Twenty times a year we need the hand crank that sets the spacing of two nutrunner spindles. It goes on a shaft end that is 9.94 mm square and 20 mm long; behind the square lie a 13.94 mm round journal and a fixed bush flange of 22 mm, which the crank must not rub with its arm. The flange's face lies 0.1 mm behind the square, and the crank's inner end runs against it to limit the shaft's end play. A bought revolving handle, 63 mm long with an M6 stud 8 mm long, goes on its outer end. Normal turning is light, but a careless hand may put 400 N on the handle. Keep the crank, without its handle, within 90 mm of the shaft's axis. It works in an ordinary workshop.

A 60 mm radius gives an easy hand circle and reaches 67 mm with the rounded end. At 400 N the shaft sees 24 N m.

The crank is milled from a sawn block of S355, with hub and arm in one piece. The hub is 24 mm across and fills the 20 mm of square; the 10 mm hole is broached through. The arm takes only the outer 9 mm of that length, so it stands 11 mm clear of the bush flange. It tapers from the hub to a 14 mm end.

Near the hub the arm bends at about 26 MPa. The handle's overhang adds up to about 76 MPa near the narrow end, when the push is along the arm. Both are modest for this steel.

The M6 thread goes through the arm, so all 8 mm of the stud holds. An M5 set screw through the hub's 7 mm wall presses on a flat of the square and keeps the crank on. It is tumbled and blackened, since hands touch it.

CAD program (CadQuery, mm):

```python
"""Crank. z = 0 is its outer face, where the handle goes on; z runs inward along the shaft, to the bush flange."""

import math
import cadquery as cq

CRANK_R = 60
CRANK_SQUARE = 10
CRANK_HUB_D, CRANK_HUB_L, CRANK_END_D, CRANK_ARM_T = 24, 20, 14, 9


def polar(r, angle):
    return r * math.cos(math.radians(angle)), r * math.sin(math.radians(angle))


tangent = math.degrees(math.acos((CRANK_HUB_D - CRANK_END_D) / 2 / CRANK_R))
(a, b), (c, d) = polar(CRANK_HUB_D / 2, tangent), polar(CRANK_END_D / 2, tangent)

arm = (
    cq.Workplane("XY")
    .moveTo(a, b)
    .threePointArc((-CRANK_HUB_D / 2, 0), (a, -b))
    .lineTo(CRANK_R + c, -d)
    .threePointArc((CRANK_R + CRANK_END_D / 2, 0), (CRANK_R + c, d))
    .close()
    .extrude(CRANK_ARM_T)
)
hub = cq.Workplane("XY", origin=(0, 0, CRANK_ARM_T)).circle(CRANK_HUB_D / 2).extrude(CRANK_HUB_L - CRANK_ARM_T)
square = cq.Workplane("XY").rect(CRANK_SQUARE, CRANK_SQUARE).extrude(CRANK_HUB_L)

# M6 for the handle, M5 from the hub's side into the square
handle_hole = cq.Workplane("XY", origin=(CRANK_R, 0, 0)).circle(6 / 2).extrude(CRANK_ARM_T)
screw_hole = (
    cq.Workplane("YZ", origin=(-CRANK_HUB_D / 2, 0, CRANK_HUB_L / 2))
    .circle(5 / 2)
    .extrude((CRANK_HUB_D - CRANK_SQUARE) / 2)
)

result = arm.union(hub).cut(square).cut(handle_hole).cut(screw_hole)
```
